Design the shaft of a servo motor that carries rotor, brake disc, encoder hub and a removable pinion. Positions are from its rear end; the front end is at 131 mm.
- Rear bearing: bore 15, from 0 to 11 mm. Front bearing: bore 20, from 86.5 to 100.5 mm, then a circlip for a 20 mm shaft.
- Brake disc: hexagon hole of 19 mm across flats, 2.5 mm thick, at 39.5 mm. It must slide axially.
- Two rotor cores: bore 22, together from 54.2 to 84.2 mm, pressed on from the rear.
- Seal lip on about 20 mm, between 106.5 and 113.5 mm.
- Pinion: 1:10 taper, 16 mm at the front end and 18.5 mm long, then a hexagon tail of 11 mm ending 25 mm deep. An M4 screw pulls it in.
- Encoder hub: spigot 8 × 6 mm in the rear end, M4 screw.
- 10.5 N m peak; 490 N sideways, 39.5 mm beyond the front end.

Everything slides on from one end or the other, so the diameters climb from both ends to a 26 mm collar between cores and front bearing. From the rear they run 15, 18, 21.5 over the hexagon's corners and 22.05 mm at the core seat. The cores pass the hexagon, and the front bearing passes the 19.9 mm seal track.

I turn the shaft from tempered 42CrMo4, mill the outer flats to 18.94 mm so the disc can float, and broach the inner hexagon. The socket is 28 mm deep and ends in a 13.2 mm groove where the broach runs out. In nominal bending that groove is the weak section: 490 × 67.5 = 33 N m on a section modulus of about 624 mm³ gives 53 MPa before notch effects, low for this steel.

The seal track is induction hardened against wear. Bearing seats, core seat, seal track and taper are ground.

The model, in build123d:

```python
"""Shaft."""

from math import radians, tan
from build123d import *

LEAD_IN = 0.5
NOSE_R = 0.4  # inside corners of turned faces
PITCH = {3: 0.5, 4: 0.7, 5: 0.8}
FACE_Z = 122
FRONT_SEAT_L = 16.5
FRONT_BEARING = (20, 47, 14)  # 6204 with two shields (ZZ): bore, outside, width
REAR_BEARING = (15, 35, 11)  # 6202 with two rubbing seals (2RS): it shuts the encoder off from the brake
FRONT_BEARING_Z = FACE_Z - FRONT_SEAT_L
STATOR_Z = 73.5
LAMINATIONS, LAMINATION_T = 84, 0.35
STACK_L = LAMINATIONS * LAMINATION_T
CORE_L = 15
CORE_BORE = 22
CORE_PRESS = 0.05
CORE_Z = STATOR_Z + STACK_L / 2 - CORE_L
WAVE_GAP = 2
HEX_AF, HEX_PLAY = 19, 0.06  # the disc floats on a hexagon of the shaft
YOKE_Z = 32
REAR_SHOULDER_Z = YOKE_Z - WAVE_GAP
REAR_BEARING_Z = REAR_SHOULDER_Z - REAR_BEARING[2]
DISC_SPIGOT_D = 8
PINION_Z = 150
SEAL_TRACK_D = 19.9  # 20 h11 for the seal; the front bearing slips over it
TAPER_D = 16
TAPER = 0.1
TAPER_L = 18.5
TAIL_AF = 11
SOCKET_L, CHIP_GROOVE_D, CHIP_GROOVE_W, TIP_THREAD_L = 28, 13.2, 2, 7.5
COLLAR_D, REAR_SHOULDER_D, HEX_D, HEX_Z, HEX_CONE_L, HEX_TOP = 26, 18, 21.5, 53, 3, 66
BEARING_PRESS, SEAT_OVERRUN, END_BORE_L, END_THREAD_L = 0.01, 3.5, 7, 9
FRONT_CLIP, CLIP_PLAY = (19, 1.2, 24.2), 0.1  # DIN 471: groove, thickness, outside
SHAFT_Z = REAR_BEARING_Z  # the encoder hub seats on its end, and keeps the bearing on
FRONT_CLIP_Z = FRONT_BEARING_Z + FRONT_BEARING[2]
UP = (Align.CENTER, Align.CENTER, Align.MIN)


def lean(height, angle):
    """How far a drafted wall leans over its height."""
    return height * tan(radians(angle))


def outline(corners, plane=Plane.XZ):
    """A closed sketch through corners; a third number rounds that corner."""
    with BuildSketch(plane) as sketch:
        with BuildLine():
            Polyline([corner[:2] for corner in corners], close=True)
        make_face()
        for corner in corners:
            if len(corner) > 2:
                fillet(sketch.vertices().sort_by_distance((*corner[:2], 0))[0], corner[2])
    return sketch.sketch


def ring(outside, bore, height):
    with BuildPart() as part:
        with BuildSketch():
            Circle(outside / 2)
            Circle(bore / 2, mode=Mode.SUBTRACT)
        extrude(amount=height)
    return part.part


def hexagon(across_flats, plane=Plane.XY):
    with BuildSketch(plane) as sketch:
        RegularPolygon(across_flats / 2, 6, major_radius=False)
    return sketch.sketch


def drill_depth(size, thread_length):
    return thread_length + 1.6 * PITCH[size]


def tapped_hole(size, thread_length, point=140):
    """A blind tapped hole that enters at z = 0 and runs down."""
    core, depth = (size - PITCH[size]) / 2, drill_depth(size, thread_length)
    with BuildPart() as hole:
        revolve(outline([(0, 0), (size / 2, 0), (size / 2, -thread_length), (core, -thread_length), (core, -depth), (0, -depth - lean(core, 90 - point / 2))]), Axis.Z)
    return hole.part


def taper_r(depth):
    """The radius of the pinion's seat, this far inside the shaft."""
    return (TAPER_D - TAPER * depth) / 2


FRONT_SEAT_R, REAR_JOURNAL_R, CORE_SEAT_R = (FRONT_BEARING[0] + BEARING_PRESS) / 2, (REAR_BEARING[0] + BEARING_PRESS) / 2, (CORE_BORE + CORE_PRESS) / 2
CORE_TOP, SHAFT_L, SEAT_L = CORE_Z + 2 * CORE_L, PINION_Z - SHAFT_Z, TAPER_L + LEAD_IN
SHAFT_REAR = [(r, z - SHAFT_Z, *more) for r, z, *more in [
    (REAR_JOURNAL_R - LEAD_IN, SHAFT_Z), (REAR_JOURNAL_R, SHAFT_Z + LEAD_IN), (REAR_JOURNAL_R, REAR_SHOULDER_Z, NOSE_R), (REAR_SHOULDER_D / 2, REAR_SHOULDER_Z),
    (REAR_SHOULDER_D / 2, HEX_Z), (HEX_D / 2, HEX_Z + HEX_CONE_L), (HEX_D / 2, CORE_Z - 1), (CORE_SEAT_R, CORE_Z), (CORE_SEAT_R, CORE_TOP, NOSE_R), (COLLAR_D / 2, CORE_TOP)]]
SHAFT_FRONT = [(r, z - SHAFT_Z, *more) for r, z, *more in [
    (SEAL_TRACK_D / 2 - 0.4, PINION_Z), (SEAL_TRACK_D / 2, PINION_Z - 0.8), (SEAL_TRACK_D / 2, FRONT_CLIP_Z + SEAT_OVERRUN + 0.5), (FRONT_SEAT_R, FRONT_CLIP_Z + SEAT_OVERRUN),
    (FRONT_SEAT_R, FRONT_BEARING_Z, NOSE_R), (COLLAR_D / 2, FRONT_BEARING_Z)]]
SHAFT_END_BORE = [(DISC_SPIGOT_D / 2 + LEAD_IN, 0), (DISC_SPIGOT_D / 2, LEAD_IN), (DISC_SPIGOT_D / 2, END_BORE_L)]
SHAFT_SOCKET = [(TAPER_D / 2 + LEAD_IN, SHAFT_L), (taper_r(LEAD_IN), SHAFT_L - LEAD_IN), (taper_r(SEAT_L), SHAFT_L - SEAT_L), (TAIL_AF / 2 - 0.2, SHAFT_L - SEAT_L - 1)]
SOCKET_FLOOR, CLIP_GROOVE_Z, CLIP_GROOVE_W = SHAFT_L - SOCKET_L, FRONT_CLIP_Z - SHAFT_Z, FRONT_CLIP[1] + CLIP_PLAY

with BuildPart() as shaft:
    revolve(outline([(0, END_BORE_L), *SHAFT_END_BORE[::-1], *SHAFT_REAR, *SHAFT_FRONT[::-1], *SHAFT_SOCKET, (0, SHAFT_SOCKET[-1][1])]), Axis.Z)
    with Locations((0, 0, CLIP_GROOVE_Z)):
        add(ring(COLLAR_D, FRONT_CLIP[0], CLIP_GROOVE_W), mode=Mode.SUBTRACT)
    # six flats for the brake disc
    with BuildSketch(Plane.XY.offset(HEX_Z - SHAFT_Z)):
        Circle(COLLAR_D / 2)
        add(hexagon(HEX_AF - HEX_PLAY), mode=Mode.SUBTRACT)
    extrude(amount=HEX_TOP - HEX_Z, mode=Mode.SUBTRACT)
    # the socket for the pinion's tail, with the broach's run-out
    extrude(hexagon(TAIL_AF, Plane.XY.offset(SOCKET_FLOOR)), SOCKET_L, mode=Mode.SUBTRACT)
    with Locations((0, 0, SOCKET_FLOOR)):
        Cylinder(CHIP_GROOVE_D / 2, CHIP_GROOVE_W, align=UP, mode=Mode.SUBTRACT)
        add(tapped_hole(4, TIP_THREAD_L), mode=Mode.SUBTRACT)
    with Locations(Location((0, 0, END_BORE_L), (180, 0, 0))):
        add(tapped_hole(4, END_THREAD_L), mode=Mode.SUBTRACT)

result = shaft.part
```
